Mower decks scrape along kerbs and tree trunks. The lower edge of the side skirt, at its rounded rear corner and along the flank, needs a part that takes this wear.

Datum: centre of the corner's arc, seen from above; left side.

- Skirt: 4 mm steel. Its outer face is an arc of 277 mm radius that turns through 62° from the straight flank toward the rear, then runs on straight for 12 mm.
- Flank: straight forward from the arc. A roller's bracket, 5 mm proud of the skirt, begins 267 mm ahead of the datum.
- It may stand out no more than that bracket does.
- It is welded to the skirt and coated with it.
- The right side is the mirror image.
- 40 a year in total.

The wear is at the lower edge, so a narrow band there is enough; doubling the whole skirt would only add mass. I use a strip of S235, 20 mm high and 4 mm thick. It doubles the metal at the edge, and stands 1 mm less proud than the roller's bracket.

The strip is laser cut flat and bent to an inside radius of 277 mm, so it lies against the skirt all the way and can be welded without gaps. It covers the 12 mm straight end and the whole 62° of the corner, which swings out when the machine turns. From there it runs 260 mm along the flank and stops 7 mm short of the bracket, which leaves room to weld its end.

It has no holes, and its section is the same top and bottom. Turned over, the same piece fits the right side.

The model, in FreeCAD:

```python
"""Rub bar, drawn for the left side.

x runs forward and y to the left, from the machine's centre line at the rear axle.
The centre of the corner's arc lies at (680, 495), and z = 0 is at half the bar's height.
"""

import math
import FreeCAD as App
import Part
from FreeCAD import Vector

BLADES = {"left": (680, 495)}
DECK_HALF = 772
DECK_CORNER_X, SKIRT_END_ANGLE = 985, 152
SKIRT_R = DECK_HALF - BLADES["left"][1]
RUB_BAR = (20, 4)


def polar(length, degrees, start):
    return start + Vector(length * math.cos(math.radians(degrees)), length * math.sin(math.radians(degrees)), 0)


def bar_side(r):
    """Points along one side of the bar, from its rear end: a straight, an arc of radius r and a straight."""
    centre = Vector(*BLADES["left"], -RUB_BAR[0] / 2)
    arc_start = polar(r, SKIRT_END_ANGLE, centre)
    end = polar(12, SKIRT_END_ANGLE + 90, arc_start)
    arc_middle = polar(r, (SKIRT_END_ANGLE + 90) / 2, centre)
    arc_end = centre + Vector(0, r, 0)
    front = Vector(DECK_CORNER_X - 45, arc_end.y, centre.z)
    return end, arc_start, arc_middle, arc_end, front


near = bar_side(SKIRT_R)
far = bar_side(SKIRT_R + RUB_BAR[1])

profile = Part.Wire([
    Part.LineSegment(near[0], near[1]).toShape(),
    Part.Arc(near[1], near[2], near[3]).toShape(),
    Part.LineSegment(near[3], near[4]).toShape(),
    Part.LineSegment(near[4], far[4]).toShape(),
    Part.LineSegment(far[4], far[3]).toShape(),
    Part.Arc(far[3], far[2], far[1]).toShape(),
    Part.LineSegment(far[1], far[0]).toShape(),
    Part.LineSegment(far[0], near[0]).toShape(),
])

result = Part.Face(profile).extrude(Vector(0, 0, RUB_BAR[0]))
Part.show(result)
```
